The dust bin of a robot vacuum cleaner needs a lid that opens by hand and carries the filter, 50,000 a year. The bin's rim is 168 mm wide, straight in front, with a rear arc of 160.5 mm radius centred 73.6 mm ahead of the front face and walls of 2.1 mm. In front, two lips 12 mm wide and 1.5 thick stand out by 1.4 mm, 65 mm to each side of the middle. At the rear, 16° to each side, finger recesses 18 mm wide have their roofs 10 mm below the rim; a sliding catch 17.4 mm wide needs a channel at the rear middle, 18 mm wide and 9.5 deep. The filter cassette is 97 x 36 x 12 mm, under its own cover. Clean air leaves through the front wall, from 26 mm on one side of the middle to 34 on the other and above a line 10.5 mm below the rim; the wall's notch for it is 1.6 mm wider on each side and 1.8 mm deeper. Seals are foam tape 3 x 2 mm. Suction reaches 1,500 Pa.

Suction presses the lid shut with about 1,500 Pa × 121 cm² = 18 N, so its fastenings only hold it while it is carried. Two hooks under the front lips act as a hinge, and two latches click in at the rear. Each latch bends by 0.8 mm over 10 mm at 1.45 thick, a strain of 1.7%, which ABS stands for the moment of closing. A finger in the recess frees the barb.

The 2 mm plate sinks into a well for the cassette, its floor 22.8 mm below the rim with 36 slots as a coarse grid. Air rises through the filter and leaves over it by a spout to the front wall.

A lip inside the rim leaves 1.45 mm for the 2 mm tape. A scooped recess lets a finger under the filter's cover.

It is injection moulded. Windows through the plate let steel reach the barbs and hooks from above, so the mould needs no slides.

The part in build123d (millimetres):

```python
"""Bin lid, as it lies on the bin. The origin is the centre of the rear arc, 68.3 below the bin's rim; the front is toward -y."""

from build123d import *

SIDE = 2
THIN = 1.6
DRAFT, FINE_DRAFT, SHUT_OFF = 1, 0.6, 3
THIN_CORNER = 0.8
ROOT = 0.5
SIDES = (1, -1)
HEIGHT = 75
PORT_X = (-26, 34)
AIR_Z = (57.8, 67.3)
BIN_X, BIN_Y, BIN_R, BIN_Z, BIN_WALL, BIN_CORNER = 84, 73.6, 160.5, (15.7, 68.3), 2.1, 1.8
FILTER_X, FILTER_Y, FILTER_Z = (-46, 54), (79, 117.7), (45.5, 57.5)  # the well for the filter
TAPE_W = 3
TAPE_GAP = 1.45
SPOUT_WALL = 1.4
LEAD_IN = 1.2
LID_LATCH_ANGLE = 16
LID_LATCH_L = 10
LID_BARB = 0.7
LID_HOOK_X, LID_HOOK_LIP = 65, 1.4  # the lid hinges on two hooks at the front
CATCH_X = 9
CATCH_Y = 151


def facing(angle):
    """Turns what is drawn toward -y by so many degrees about the origin, anticlockwise from above."""
    return Rot(0, 0, angle)


def both(points):
    return [(side * p[0], *p[1:]) for side in SIDES for p in points]


LID_LATCHES = [facing(180 + side * LID_LATCH_ANGLE) * Pos(0, -BIN_R) for side in SIDES]  # on the bin's wall, -y outward


def outline(*corners):
    """A polygon; a third number rounds that corner."""
    with BuildSketch() as sketch:
        Polygon(*[c[:2] for c in corners], align=None)
        for x, y, radius in (c for c in corners if len(c) > 2):
            fillet(sketch.vertices().sort_by_distance((x, y, 0))[0], radius)
    return sketch.sketch


def rect(x0, x1, y0, y1, radius=0, grow=0):
    with BuildSketch() as sketch:
        with Locations(((x0 + x1) / 2, (y0 + y1) / 2)):
            size = abs(x1 - x0) + 2 * grow, abs(y1 - y0) + 2 * grow
            RectangleRounded(*size, radius + grow) if radius else Rectangle(*size)
    return sketch.sketch


def discs(d, *centres):
    with BuildSketch() as sketch:
        with Locations(*[c[:2] for c in centres or [(0, 0)]]):
            Circle(d / 2)
    return sketch.sketch


def rounded(shape, radius, *near):
    with BuildSketch() as sketch:
        add(shape)
        fillet([sketch.vertices().sort_by_distance((*p, 0))[0] for p in near], radius)
    return sketch.sketch


def prism(shapes, z0, z1, slope=DRAFT):
    """Sketches that lie at z0 and narrow by their draft on the way to z1."""
    solids = []
    for face in (f for shape in (shapes if isinstance(shapes, list) else [shapes]) for f in shape.faces()):
        solid = Solid.extrude(Pos(0, 0, z0) * face, (0, 0, z1 - z0))
        walls = [f for f in solid.faces() if abs(f.normal_at().Z) < 0.5]
        solids.append(solid.draft(walls, Plane((0, 0, z0), z_dir=(0, 0, z1 - z0)), slope) if slope else solid)
    return solids


def lying(plane, solids):
    return [plane * solid for solid in solids]


def pad(shapes, z0, z1, slope=DRAFT):
    add(prism(shapes, z0, z1, slope))


def pocket(shapes, z0, z1, slope=DRAFT):
    add(prism(shapes, z0, z1, slope), mode=Mode.SUBTRACT)


def remove(solids):
    add(solids, mode=Mode.SUBTRACT)


def nooks(*levels, room=False):
    """The sharp inside edges so far, or those at these heights. On a room that will be cut away they are outside edges."""
    first, found = {}, ShapeList()
    for face in faces():
        for edge in face.edges():
            other = first.setdefault(edge, face)
            if other is not face and (not levels or any(all(abs((edge @ u).Z - z) < 0.001 for u in (0, 0.5, 1)) for z in levels)):
                turn = face.normal_at(edge @ 0.5).cross(other.normal_at(edge @ 0.5)).dot(edge % 0.5)
                if (turn if room else -turn) > 0.4:
                    found.append(edge)
    return found


def within(x, y):
    """Picks the edges whose middles lie between these bounds, on either side."""
    return lambda edge: x[0] <= abs((edge @ 0.5).X) < x[1] and y[0] < (edge @ 0.5).Y < y[1]


def bin_plan(half, t=0):
    return rounded(rect(-half + t, half - t, BIN_Y + t, 200) & discs(2 * (BIN_R - t)), max(4.5 - t, 0.6), *both([(half, BIN_Y), (half, 138)]))


def catch_channel(grow=0):
    return rect(-CATCH_X - grow, CATCH_X + grow, CATCH_Y - grow, 200)


def bin_mouth(t):
    """The inside of the bin's rim, drawn in by t."""
    return rounded(bin_plan(BIN_X, BIN_WALL + t) - rect(-CATCH_X - 4, CATCH_X + 4, CATCH_Y - BIN_WALL, 200, grow=t), max(BIN_CORNER - t, 1.2), *both([(CATCH_X + 4, BIN_R)]))


def filter_well(grow=0):
    return rect(*FILTER_X, *FILTER_Y, 2 if grow > -1.5 else 0, grow)


def spout_plan(end):
    return rect(PORT_X[0] - SPOUT_WALL, PORT_X[1] + SPOUT_WALL, BIN_Y, end)


def lid_notch():
    return prism(rect(*PORT_X, BIN_Y - 40, FILTER_Y[0] + 1), HEIGHT, AIR_Z[0], 3)


def barb_windows():
    """Through the lid, down to the barbs of its latches and hooks."""
    rim, lip = BIN_Z[1], BIN_Y - LID_HOOK_LIP
    low, high = rim - LID_LATCH_L - 0.2, rim + SIDE
    window = prism(rect(-4.2, 4.2, -0.1, LID_BARB + 0.2), low, high, -SHUT_OFF)[0] & prism(rect(-9, 9, -0.1, 9), low, high, -FINE_DRAFT / 2)[0]
    return [place * window for place in LID_LATCHES] + prism([rect(s * (LID_HOOK_X - 4.2), s * (LID_HOOK_X + 4.2), lip - 0.35, lip + 1.1) for s in SIDES], rim - 1.8, rim + SIDE, 0)


def cover_scoop(grow=0):
    middle = sum(FILTER_X) / 2
    return rect(middle - 11, middle + 11, FILTER_Y[1] + 1.8, FILTER_Y[1] + 22, 3, grow)


rim, lip = BIN_Z[1], BIN_Y - LID_HOOK_LIP
with BuildPart() as lid:
    pad(bin_plan(BIN_X) - catch_channel(), rim, rim + SIDE, 0)
    pad(bin_mouth(TAPE_GAP) - bin_mouth(TAPE_GAP + 1.4), rim, rim - TAPE_W - LEAD_IN - 0.8, FINE_DRAFT)  # lip for the seal
    fillet(nooks(rim), ROOT)
    catch, tip = rim - LID_LATCH_L - 0.2, rim - LID_LATCH_L - 5
    for place in LID_LATCHES:  # a finger behind the tip frees the barb and lifts the lid
        pad(place * rect(-7, 7, -1.5, 2), rim, rim + SIDE, 0)
        pad(place * rect(-7, 7, -1.5, -0.05), rim, tip, FINE_DRAFT)
        add(lying(place * Plane.YZ.location, prism(outline((-0.5, catch), (LID_BARB + 0.1, catch), (LID_BARB + 0.1, catch - 0.5), (-0.5, catch - 3.2)), -4, 4, 0)))
    for x in (-LID_HOOK_X, LID_HOOK_X):
        pad(rect(x - 7, x + 7, lip - 1.6, BIN_Y + 1), rim, rim + SIDE, 0)
        pad(rect(x - 7, x + 7, lip - 1.6, lip - 0.35), rim, rim - 3.2, 0)
        add(lying(Plane.YZ, prism(outline((lip - 0.5, rim - 1.8), (lip + 0.8, rim - 1.8), (lip + 0.8, rim - 2.4), (lip - 0.5, rim - 3.2)), x - 4, x + 4, 0)))
    remove(barb_windows())
    pad(cover_scoop(THIN), rim, rim - 7 - THIN)
    pad(spout_plan(FILTER_Y[0] - 0.5), rim, AIR_Z[0] - THIN, FINE_DRAFT)  # it takes the clean air through the bin's wall
    pad(filter_well(1.75), rim, FILTER_Z[0] - THIN, FINE_DRAFT)
    pad(filter_well(3.4) & rect(-99, 99, FILTER_Y[0] - 1, 200), rim, rim - THIN, 0)  # ledge for the cover
    pocket(rect(FILTER_X[0] - 1.8, FILTER_X[1] + 1.8, 0, FILTER_Y[1] + 1.8, 2) + (cover_scoop() + Pos(0, -4) * cover_scoop()), rim, HEIGHT, 0)
    pocket(filter_well(0.2), rim, FILTER_Z[0], FINE_DRAFT)
    pocket(filter_well(0.9), rim, rim - LEAD_IN, 32)  # lead-in for the seals
    pocket(cover_scoop(), rim, rim - 7)  # for a finger under the cover's tab
    fillet(nooks(FILTER_Z[0], rim - 7), THIN_CORNER)
    fillet(nooks(AIR_Z[0] - THIN, rim - 7 - THIN), ROOT)  # under the spout and the scoop
    fillet(nooks(rim).filter_by(within((0, 20), (FILTER_Y[1] + 4, FILTER_Y[1] + 26))), ROOT)
    remove(lid_notch())
    with Locations((sum(FILTER_X) / 2, sum(FILTER_Y) / 2)):
        with GridLocations(8, 11.5, 12, 3):
            pocket(rect(-3, 3, -4.8, 4.8, 1), FILTER_Z[0], FILTER_Z[0] - THIN, 0)  # coarse grid

result = lid.part
```
